Each arm of our drone is a 40 mm tube held at its root between two plates, in two clamps whose centres are 60 mm apart along the tube. Design the lower half of the clamp. One part must serve both places on all four arms.

Take the tube's axis and the clamp's middle as datum.
- The lower plate's top face is 24 mm below the axis.
- M4 screws come from above, through the upper half, and from below, through the plate. Both sets stand 15 mm either way along the tube and 24 mm either side of it.
- In the outer place a leg fitting adds one M4 screw from below, 4.65 mm toward the aircraft's centre and 16.35 mm to the left or the right, depending on the corner.
- In the inner place a 4 x 6 mm dowel under the tube's middle stops it turning.

Full thrust lifts the tube with 5.8 kN at the outer clamp and presses it down with 5.3 kN at the inner. We need 960 a year.

The part is a plain block with half a bore, so I mill it from 6061, working from the side so that the tube's seat is one cut. It is 40 mm long and 56 mm wide, which leaves 20 mm to the next clamp.

The block stops 0.5 mm short of the tube's axis. The screws then squeeze the tube before the two halves can meet. Under the tube 4 mm of metal remains, backed by the plate. The dowel passes through it and stands 2 mm into the tube's wall.

The four main holes are threaded right through, so screws from above and below share them. At the outer clamp each upper screw takes 5.8 / 4 = 1.45 kN.

Every block has the dowel hole and both leg threads, left and right, so one part fits all eight places. The leg threads are blind and 7.5 mm deep, as the tube's seat lies above them.

The part in OpenSCAD (millimetres):

```openscad
/* Root clamp. */

$fn = 96;

PITCH = 0.7;  // M4, metric coarse
ARM_D = 40;
CLAMP_H = 24;
CLAMP_W = 56;
CLAMP_T = 40;
CLAMP_GAP = 0.5;
CLAMP_AT = [103, 163];
CLAMP_PITCH = 30;
CLAMP_BOLT = 24;  // the screws stand along the arm, and off its axis
SCREW_HOLE = 4;
ROOT_DOWEL = 4;
LEG_Y = 95;
SOCKET_THREAD = 7.5;
eps = 0.01;

function turned(p, angle) = [
    p.x * cos(angle) - p.y * sin(angle),
    p.x * sin(angle) + p.y * cos(angle)
];

// Where a leg socket's third screw meets the outer clamp:
// a root clamp's screw, mirrored across the leg's axis for the other corner.
shared = turned([CLAMP_AT[0] + CLAMP_PITCH / 2, -CLAMP_BOLT], 45);
socket_screw = turned([shared.x, 2 * LEG_Y - shared.y], -45);
socket_thread = [socket_screw.x - CLAMP_AT[1], socket_screw.y];

// A hole up from the clamp's underside.
module hole(d, depth) {
    translate([0, 0, -CLAMP_H - eps])
        cylinder(d = d, h = depth + eps);
}

// A blind thread, with its tap drill three pitches deeper.
module tapped(d, depth) {
    hole(d, depth);
    hole(d - PITCH, depth + 3 * PITCH);
}

module clamp_half(screw_hole) {
    difference() {
        rotate([90, 0, 90])
            linear_extrude(CLAMP_T, center = true)
                difference() {
                    translate([-CLAMP_W / 2, -CLAMP_H])
                        square([CLAMP_W, CLAMP_H - CLAMP_GAP]);
                    circle(d = ARM_D);
                }
        for (i = [1, -1], k = [1, -1])
            translate([i * CLAMP_PITCH / 2, k * CLAMP_BOLT, 0])
                hole(screw_hole, CLAMP_H);
    }
}

difference() {
    clamp_half(SCREW_HOLE);
    // for a left and a right corner
    for (k = [1, -1])
        translate([socket_thread.x, k * socket_thread.y, 0])
            tapped(4, SOCKET_THREAD);
    hole(ROOT_DOWEL, CLAMP_H);
}
```
